Front door of an outdoor charger's box, 540 x 644 mm with 20 mm corners. Datum: centre of its front face; x right, z up, depth backwards.
- The body starts at depth 23. From it a rain lip, 488 x 608 and centred at x 8, comes forward to depth 7 and sinks 2.5 mm into an 8 mm seal inside the door.
- Hidden hinges: knuckles 12 mm across, axis at x -262.5, depth 7.5, z ±220. Opens 110°.
- Locks pull at x 236, z ±202, about 80 N each.
- Light ring at (-107, 168): its 89 mm flange bears on the front; light and card reader need 78 mm clear.
- Screen at (47, 168): 125 x 73 passes forward, its 139 x 87 bezel seals from behind.
- People lean on it with 500 N.
- 2,000 a year.

A closed rim with rounded corners keeps rain off the seal. Folded from sheet, it would need four corners welded and dressed on every door. At 2,000 a year I prefer a press tool, and 1.5 mm DC01, a steel made for drawing. The door is powder coated.

The rim is 20 mm deep. It stops 3 mm short of the body and overlaps the rain lip by 13 mm, so water can't blow straight at the seal. The front edge is rounded to 4.5 mm.

The skin alone is too soft to lean on: resting on the rain lip, it would bow by 5 to 6 mm, about four times its thickness, under 500 N in the middle. So, before the door is painted, two upright stiffeners are welded behind the skin at x ±180: hat sections of 1 mm steel, 540 mm long, 40 mm wide over their feet and 10 mm high.

These two alone are not enough: they stand close to the rain lip, and the skin between them would still bow by 4 to 5 mm. A third hat of the same section, 318 mm long, is welded across the skin between their feet, at z -40, to hand the load on to them. With 60 mm of skin each hat has a second moment of about 2,400 mm⁴. The cross hat then bends by 500 x 340³ / (48 x 210,000 x 2,400) = 0.8 mm and the uprights, with 250 N each over 608 mm, by 2.3 mm: about 3 mm in all.

The hinge knuckles lie in the angle between rim and skin, touching both, so they can be welded to both and nothing shows outside.

The ring's hole is 80 mm, which leaves a 4.5 mm ledge under its flange. The screen's window is 129 x 77 mm: 2 mm of room all round, with 5 mm of steel still in front of the bezel for its gasket.

CAD program (CadQuery, mm):

```python
"""Door, lying on its back: x right, y up (the brief's z), z forward from the front face, so depth is -z."""

import cadquery as cq

SHEET = 1.5
BOX_W = 540
BOX_H = 644
BOX_R = 20
DOOR_D = 20
DOOR_EDGE_R = 4.5
FASCIA_Z = 168
RING_X = -107
RING_HOLE = 80
SCREEN_X, SCREEN_W, SCREEN_H = 47, 125, 73
SCREEN_WINDOW = (SCREEN_W + 4, SCREEN_H + 4, 2)  # in the door
HAT_T, HAT_W, HAT_CROWN, HAT_H = 1, 40, 25, 10  # stiffeners: sheet, width over the feet and over the crown, height
UPRIGHT_XS, UPRIGHT_L = (-180, 180), 540
CROSS_Z, CROSS_L = -40, 318  # between the uprights' feet


def hat(length):
    """A stiffener along y with its feet on the back of the skin; its bends are drawn sharp."""
    foot, crown, skin = HAT_W / 2, HAT_CROWN / 2, -SHEET
    section = [
        (-foot, skin),
        (HAT_T - crown, skin),
        (HAT_T - crown, skin - HAT_H + HAT_T),
        (crown - HAT_T, skin - HAT_H + HAT_T),
        (crown - HAT_T, skin),
        (foot, skin),
        (foot, skin - HAT_T),
        (crown, skin - HAT_T),
        (crown, skin - HAT_H),
        (-crown, skin - HAT_H),
        (-crown, skin - HAT_T),
        (-foot, skin - HAT_T),
    ]
    return (
        cq.Workplane("XZ", origin=(0, length / 2, 0))
        .polyline(section)
        .close()
        .extrude(length)
    )


door = (
    cq.Workplane("XY")
    .rect(BOX_W, BOX_H)
    .extrude(-DOOR_D)
    .edges("|Z")
    .fillet(BOX_R)
    .faces(">Z")
    .edges()
    .fillet(DOOR_EDGE_R)
    .faces("<Z")
    .shell(-SHEET)
)

ring_hole = (
    cq.Workplane("XY")
    .center(RING_X, FASCIA_Z)
    .circle(RING_HOLE / 2)
    .extrude(-SHEET)
)

window_w, window_h, window_r = SCREEN_WINDOW
screen_window = (
    cq.Workplane("XY")
    .center(SCREEN_X, FASCIA_Z)
    .rect(window_w, window_h)
    .extrude(-SHEET)
    .edges("|Z")
    .fillet(window_r)
)

left_upright, right_upright = [hat(UPRIGHT_L).translate((x, 0, 0)) for x in UPRIGHT_XS]
cross_hat = hat(CROSS_L).rotate((0, 0, 0), (0, 0, 1), 90).translate((0, CROSS_Z, 0))

result = (
    door.cut(ring_hole)
    .cut(screen_window)
    .union(left_upright)
    .union(right_upright)
    .union(cross_hat)
)
```
